A robot's fixed arm is carried by a steel frame inside its torso. The stub bridges the distance, passes through the plastic body without touching it, and is seen from outside.

- Datum: the frame's shoulder plate, on the stub's axis. The arm plate's inner face is 76 mm out.
- Shoulder plate: four M6 threads on a 38 mm circle at 45 degrees, and a 5 mm dowel 21 mm above the axis, standing 6 mm out.
- Arm plate: 3 mm thick, four 5.5 mm holes on a 64 mm circle at 45 degrees, and a 5.2 mm hole 32 mm above the axis for a dowel 12 mm long.
- The body wall, about 35 mm out, has an 84 mm hole; keep 2 mm free all round.
- All screws are driven from the arm's side.
- Load: 75 N m about the axis, 155 N down and 17 N m of bending at the datum.
- 400 a year.

The two bolt circles settle the shape. The inner screws sit on 38 mm and must be reached from outside, so the stub is a cup: an 8 mm floor with the screw holes, and a 52 mm bore that clears the 10 mm heads by 2 mm. The arm's M5 threads go into the cup's rim, 14 mm deep. The rim's wall is 15 mm at the ring and 14 mm behind it, which leaves 3.5 mm between thread and bore.

I turn it from 6061 bar to 80 mm across, for the gap in the body wall. A ring of 82 mm, 9 mm wide, finishes the outer end.

As a tube it hardly notices the load: 75,000 / 82,600 mm³ is about 1 MPa. The dowel matters more. If the screws slipped, it would press on the floor with 3,570 N over 5 x 6 mm, or 119 MPa, less than half the alloy's yield. The outer dowel's hole is 9 mm deep, so 3 mm stands out into the arm plate.

CAD program (OpenSCAD, mm):

```openscad
// Shoulder stub.

$fn = 96;

STUB_D = 80;
STUB_RING = [82, 9];
ARM_X = 246;
STUB_X = 170;
STUB_BORE = 52;
STUB_FLOOR = 8;
STUB_HOLE = 25;
STUB_PCD = 38;
ARM_PCD = 64;
STUB_TAP = 14;
DOWEL_R = 21;
DOWEL_DEPTH = 9;
CLEAR_6 = 6.6;  // clearance holes

STUB_L = ARM_X - STUB_X;
STUB_DOWEL = [0, DOWEL_R];
ARM_DOWEL = [0, ARM_PCD / 2];

eps = 0.01;

r = STUB_D / 2;
ring = STUB_RING[0] / 2;
start = STUB_L - STUB_RING[1];

module on_pcd(pcd, count, start = 0) {
    for (k = [0 : count - 1])
        rotate(start + 360 * k / count)
            translate([pcd / 2, 0, 0])
                children();
}

module floor_hole(d) {
    translate([0, 0, -eps])
        cylinder(d = d, h = STUB_FLOOR + 2 * eps);
}

module top_hole(depth) {
    translate([0, 0, STUB_L - depth])
        cylinder(r = 2.5, h = depth + eps);
}

module stub() {
    difference() {
        rotate_extrude()
            polygon([
                [0, 0],
                [r - 1, 0],
                [r, 1],
                [r, start - 1],
                [ring, start],
                [ring, STUB_L - 0.5],
                [ring - 0.5, STUB_L],
                [STUB_BORE / 2, STUB_L],
                [STUB_BORE / 2, STUB_FLOOR],
                [0, STUB_FLOOR]
            ]);

        on_pcd(STUB_PCD, 4, 45) floor_hole(CLEAR_6);
        translate(STUB_DOWEL) floor_hole(5.1);
        floor_hole(STUB_HOLE);

        on_pcd(ARM_PCD, 4, 45) top_hole(STUB_TAP);
        translate(ARM_DOWEL) top_hole(DOWEL_DEPTH);
    }
}

stub();
```
